- Upright in the top storey of a robot's cage. It holds the top frame, which carries the lift's upper shafts.
- It stands between two horizontal 25.4 mm square tubes, each covered by a 2 mm joining plate. The clear height between the plates is 377 mm.
- Corner plates 25.4 mm wide lie on its front or rear face. Datum: its lower end. Their 4 mm rivets are on the centre line at 10.7, 23.4, 36.1 and 48.8 mm, and at the same distances from the upper end.
- Cables, air tubes and later additions must be able to be fixed at any height on its inner and outer faces.
- Load: at most 700 N downward, with 19 N m of sideways bending at the ends.
- Every gram counts. Eight a year.

Square tube gives the corner plates a flat face on every side, so the post is 25.4 mm 6061 tube with a 1.6 mm wall. It is sawn to the full 377 mm, so it stands on the plates and the downward load does not pass through the rivets.

The stresses are low: 700 N over about 126 mm² at a drilled section is 5.6 MPa, and 19 N m over 991 mm³ adds 19 MPa. The wall is kept at 1.6 mm to give the rivets something to grip.

Four holes at each end pass through front and rear, so a corner plate fits on either face. A second row, at 25.4 mm pitch, passes through the inner and outer faces for cable ties and brackets. All holes are 4.1 mm, so one drill and one jig make the part.

The model, in FreeCAD:

```python
"""Upper post, drawn lying down: x runs up from its lower end, and y looks outward."""

import FreeCAD as App
import Part
from FreeCAD import Vector

INCH = 25.4
X, Y, Z = Vector(1, 0, 0), Vector(0, 1, 0), Vector(0, 0, 1)
RIVET_HOLE = 4.1
TUBE, WALL, GUSSET = INCH, 1.6, 2.0
HALF = TUBE / 2
MID_Z, TOP_Z = 34 * INCH, 50 * INCH
FRAME_RIVETS_Z = [k * HALF for k in range(2, 6)]


def tube(length, wide=TUBE, high=TUBE, wall=WALL):
    """A length of box section along x."""
    outer = Part.makeBox(length, wide, high, Vector(0, -wide / 2, -high / 2))
    inner = Part.makeBox(length + 2, wide - 2 * wall, high - 2 * wall, Vector(-1, wall - wide / 2, wall - high / 2))
    return outer.cut(inner)


def across(shape, stations, way, start):
    """Holes through a cage tube that begins at start."""
    holes = [Part.makeCylinder(RIVET_HOLE / 2, TUBE, X * (s - start) - way * HALF, way) for s in stations]
    return shape.cut(holes)


def pattern(start, end, first):
    return [first + k * INCH for k in range(50) if start + 6 < first + k * INCH < end - 6]


def post(start, end):
    part = tube(end - start)
    part = across(part, pattern(start, end, 6.5 * INCH), Y, start)
    return across(part, [MID_Z + k for k in FRAME_RIVETS_Z] + [TOP_Z - k for k in FRAME_RIVETS_Z], Z, start)


result = post(MID_Z + HALF + GUSSET, TOP_Z - HALF - GUSSET)
Part.show(result)
```
